The forks of a light stacker truck hang on a crossbar and lean back on plates near their heels. This part is the upright between a fork's blade and the eye on the bar.

Datum: the blade's top face.
- Below: the blade, stainless tube 80 wide and 40 high. A vent hole in its top opens under the upright's middle.
- Above: a stainless eye block, 80 wide and 40 deep, its underside at 257.
- Behind: a flat plate supports the upright's rear face up to 64.
- In front: totes slide up against it.
- The load is 981 N, 420 ahead of the upright's middle. One fork must be able to take it all.
- No paint or rust may reach the totes.
- 120 a year.

With the whole load on one fork, the upright's foot sees 981 x 0.42 = 412 N m. A rectangular tube, 80 x 40 with 3 mm walls, has a section modulus of about 9200 mm³ across its thin way, so the stress is 45 MPa. Solid bar would be far heavier and gain nothing.

The tube matches the blade's width and the eye's 80 x 40 face, so the weld runs round the outside at both ends. Its flat front gives the tote a broad face to meet, and its flat back lies on the support plate. The corners are rounded at 4.

I use 304 stainless and polish it after welding, since a coating would rub off on the totes. The part itself is one square saw cut at each end, 257 apart. It needs no vent of its own: the tube is open at the foot, over the blade's hole.

CAD program (build123d, mm):

```python
"""Fork shank."""

from build123d import *

BAR_Z = 560
FORK_W = 80
FORK_H = 40
FORK_WALL = 3
FORK_R = 4
FORK_Z = 283


def raise_from(plane, sketch, start, end, mode=Mode.ADD):
    """Extrudes a sketch that lies on plane from start to end along the plane's normal."""
    extrude(plane.offset(start) * sketch, end - start, dir=plane.z_dir, mode=mode)


def fork_tube(plane, length):
    with BuildSketch() as section:
        RectangleRounded(FORK_W, FORK_H, FORK_R)
        RectangleRounded(FORK_W - 2 * FORK_WALL, FORK_H - 2 * FORK_WALL, FORK_R - FORK_WALL, mode=Mode.SUBTRACT)
    raise_from(plane, section.sketch, 0, length)


SHANK_L = BAR_Z - FORK_H / 2 - FORK_Z

with BuildPart() as shank:
    fork_tube(Plane.XY, SHANK_L)

result = shank.part
```
